Deionised water at 5.5 bar enters this body from below, passes a seat and leaves forward, touching no metal; 2,000 a year. With z 0 at the underside, the block below has an 11.9 mm socket 3.2 deep, a 12.5 x 1.5 O-ring round it and a 6.3 bore, and four M3 screws on a 22.6 square pass through, pulling 250 N each; the outlet is a 3/4-20 UNEF flare at z 13.3, tip 45 from the axis, with a nose 14.3 x 14.8 and a 9.5 bore. An 8.2 poppet lands at z 13 with up to 99 N and lifts 1.6; its diaphragm ends in a tongue of 19.4 inside and 23.1 outside diameter, from z 19.6 to 23, under a 24.9 retainer standing at z 23, and a 30 square housing sits at z 24.5, from beneath which leakage must escape to the rear.

PTFE meets the water demand and is milled from sintered plate. The branch is then turned on the same piece: only 7 mm of wall lies outside the 16 mm chamber, too little for a screwed fitting and its seal.

The seat is a raised flat land from 6.3 to 7.7, 15 mm² in area. The full 99 N presses it at 6.4 MPa, so some creep is expected. Seat, groove and recess are cut in one set-up to stay in line.

The groove runs from 19.5 to 23 and grips the tongue by 0.1 in width, so the seal does not depend on the screws. A 25 recess centres the retainer. The 6.3 outlet passage lies 1.5 above the branch's axis; on the axis it would cut into the chamber's floor. A slot 1.5 wide and 1 deep at the rear lets leakage out.

The model, in build123d:

```python
"""Valve body."""

from math import radians, tan
from build123d import *

PLAY = 0.1  # off the diameter of what slips or slides in a bore
LEAD = 0.3  # lead-in chamfers
DRAFT = 1
SLOPE = tan(radians(DRAFT))
FLARE_D = 19.05
FLARE_CHAMFER = 1.5
NOSE_D, NOSE_L, NOSE_ROUND, BORE = 14.3, 14.8, 2, 9.5
SOCKET_D = 11.9
TIE = 22.6
SCREW_HOLE = 3.4
BODY_W, BODY_H, BODY_R = 30, 24.5, 3.7
BRANCH_Z, BRANCH_TIP, ORIFICE, PASSAGE_RISE = 13.3, 45, 6.3, 1.5
BRANCH_FLOOR, SPIGOT_L = 12, 3
CHAMBER_D, CHAMBER_Z, CHAMBER_TOP, SEAT_Z, SEAT_D, SEAT_BASE = 16, 11.5, 22, 13, 7.7, 9
GROOVE_IN, GROOVE_OUT, GROOVE_Z = 19.5, 23, 19.6  # grips the diaphragm's tongue on both flanks
RECESS_D, RECESS_Z, WEEP_W, WEEP_DEPTH = 25, 23, 1.5, 1
UP = (Align.CENTER, Align.CENTER, Align.MIN)
DOWN = (Align.CENTER, Align.CENTER, Align.MAX)
TIES = [(x * TIE / 2, y * TIE / 2) for x, y in ((-1, -1), (1, -1), (1, 1), (-1, 1))]


def half_section(*points):
    """What is revolved about z: points are (diameter, z) or (diameter, z, corner radius)."""
    with BuildSketch(Plane.XZ) as half:
        Polygon(*[(p[0] / 2, p[1]) for p in points], align=None)
        for d, z, radius in (p for p in points if len(p) == 3):
            fillet(half.vertices().sort_by_distance((d / 2, z, 0))[0], radius)
    return half.sketch


def flare_outline(tip):
    """From the end of the nut thread over the nose to the mouth."""
    shoulder = tip - NOSE_L
    return [(FLARE_D, shoulder - FLARE_CHAMFER), (FLARE_D - 2 * FLARE_CHAMFER, shoulder),
            (NOSE_D, shoulder), (NOSE_D - NOSE_L * SLOPE, tip, NOSE_ROUND), (BORE, tip)]


spigot, flank = SOCKET_D - PLAY, (SEAT_BASE - SEAT_D) / 2
forward = Plane((0, 0, BRANCH_Z), x_dir=(1, 0, 0), z_dir=(0, -1, 0))
with BuildPart() as body:
    with BuildSketch():
        RectangleRounded(BODY_W, BODY_W, BODY_R)
        with Locations(*TIES):
            Circle(SCREW_HOLE / 2, mode=Mode.SUBTRACT)
    extrude(amount=BODY_H)
    Cylinder(spigot / 2, SPIGOT_L, align=DOWN)
    chamfer(body.edges().sort_by(Axis.Z)[0], LEAD)
    # Inlet, raised seat, chamber, the groove for the diaphragm's tongue and the recess for the retainer
    revolve(half_section((0, -SPIGOT_L), (ORIFICE, -SPIGOT_L), (ORIFICE, SEAT_Z), (SEAT_D, SEAT_Z),
                         (SEAT_BASE, SEAT_Z - flank), (SEAT_BASE, CHAMBER_Z), (CHAMBER_D, CHAMBER_Z),
                         (CHAMBER_D, CHAMBER_TOP), (GROOVE_IN, CHAMBER_TOP), (GROOVE_IN, GROOVE_Z),
                         (GROOVE_OUT, GROOVE_Z), (GROOVE_OUT, RECESS_Z), (RECESS_D, RECESS_Z),
                         (RECESS_D, BODY_H - LEAD), (RECESS_D + 2 * LEAD, BODY_H), (0, BODY_H)), mode=Mode.SUBTRACT)
    # Branch port, its bore, and the passage from the chamber
    branch = half_section((0, BODY_W / 2), (FLARE_D, BODY_W / 2), *flare_outline(BRANCH_TIP), (0, BRANCH_TIP))
    revolve(forward * branch, Axis(forward.origin, forward.z_dir))
    with Locations(forward.offset(BRANCH_FLOOR)):
        Cylinder(BORE / 2, BRANCH_TIP, align=UP, mode=Mode.SUBTRACT)
        with Locations((0, PASSAGE_RISE)):
            Hole(ORIFICE / 2, BRANCH_FLOOR - CHAMBER_D / 2 + 1)
    # Weep slot at the rear
    with Locations((0, BODY_W / 2, BODY_H)):
        Box(WEEP_W, BODY_W - CHAMBER_D, WEEP_DEPTH, align=DOWN, mode=Mode.SUBTRACT)

result = body.part
```
